Two upright lugs on the sliding jaw of a quick coupler take the push of its hydraulic ram, 52 kN rearward between them, through a 32 mm pin. Measured forward from the rear edge of the jaw's 253 mm slide plate and up from its top, that pin is at (31, 61). A 20 mm safety pin, put by hand through one of three holes in the fixed wall, must also block the jaw. With the jaw in its middle position these holes are 87, 187 and 221 mm forward and 18 mm up. The jaw grips anywhere from 44 mm behind that position to 16 mm ahead of it, and once pinned it may open by 25 mm at most. A 12 mm peg is welded in at (42, 18). The space is 26 mm wide and 95 mm high. Both lugs are cut alike, 1,200 a year.

Each lug takes 26 kN. I make it from 12 mm wear plate of 450 HB, laser-cut, with the 32 mm hole bored. The hole bears with 26,000 / (32 × 12) = 68 MPa. Only 7 mm of plate stands behind it, on the loaded side, and even two shear planes of just that length see about 155 MPa. Hard plate bears this easily.

The safety pin works in two slots, 41 mm long and 21.5 high, centred 97 and 214 mm forward. A 20 mm pin leaves the jaw 21 mm of movement in a slot. As the jaw shuts, the pin fits in turn through the front hole and front slot, the rear hole and rear slot, and the middle hole and front slot. At the widest grips it goes in ahead of the lug's front end, which stops 8 mm short of the slide plate's. These ranges overlap, so every grip can be pinned.

The lug is 62 mm high along most of its length and rises to 87 mm round the ram's pin. The peg's hole is 12.4 mm, for welding.

The part in CadQuery (millimetres):

```python
"""Jaw lug. x runs forward and y up; the slide plate's rear edge and top, from which the brief measures, are at (22, 128)."""

import cadquery as cq

PLATE = 12
LEDGE_Z = 190
WELD_PLAY = 0.4  # of a cut hole round a piece that is welded in
SLIDE_Z = 116
SLIDE_FRONT = 275
SLIDE_PLAY = 0.5
LUG_REAR = 30
LUG_R = 26
LOCK_Z, LOCK_D, LOCK_PLAY = 146, 20, 0.5
LOCK_STEP, LOCK_SLOT_L, LOCK_LEAD = 17, 41, 7  # the jaw is caught within a step at any spread; the front slot's middle lies 7 behind the front hole
KEEPER_AT, KEEPER_D, FLAG_NEAR = (159, LOCK_Z), 12, 50
FLAG_HOLES = [FLAG_NEAR, FLAG_NEAR + 2 * LOCK_STEP]
LOCK_HOLES = [(KEEPER_AT[0] + y, LOCK_Z) for y in (-FLAG_NEAR, *FLAG_HOLES)]
LOCK_AT = LOCK_HOLES[-1]
LOCK_SLOTS = [(LOCK_HOLES[0][0] - LOCK_LEAD + LOCK_STEP, LOCK_Z), (LOCK_AT[0] - LOCK_LEAD, LOCK_Z)]
PEG_AT = (64, LOCK_Z)
AXIS_Z = 189
ROD_PIN_Y = 53
EYE_BORE = 32


def plate(*corners):
    body = cq.Workplane("XY").polyline([c[:2] for c in corners]).close().extrude(PLATE)
    for x, y, radius in [c for c in corners if len(c) > 2]:
        body = body.edges(cq.selectors.NearestToPointSelector((x, y, PLATE / 2))).fillet(radius)
    return body


foot, top = SLIDE_Z + PLATE, AXIS_Z + LUG_R
lug = (
    plate((LUG_REAR, foot), (SLIDE_FRONT - 8, foot), (SLIDE_FRONT - 8, 156, 5), (235, LEDGE_Z, 30), (98, LEDGE_Z, 20),
          (70, top, LUG_R), (LUG_REAR, top, ROD_PIN_Y - LUG_REAR))
    .pushPoints([(ROD_PIN_Y, AXIS_Z)])
    .circle(EYE_BORE / 2)
    .cutBlind(PLATE)
    .pushPoints(LOCK_SLOTS)
    .slot2D(LOCK_SLOT_L, LOCK_D + 2 * SLIDE_PLAY + LOCK_PLAY)
    .cutBlind(PLATE)
    .pushPoints([PEG_AT])
    .circle((KEEPER_D + WELD_PLAY) / 2)
    .cutBlind(PLATE)
)

result = lug
```
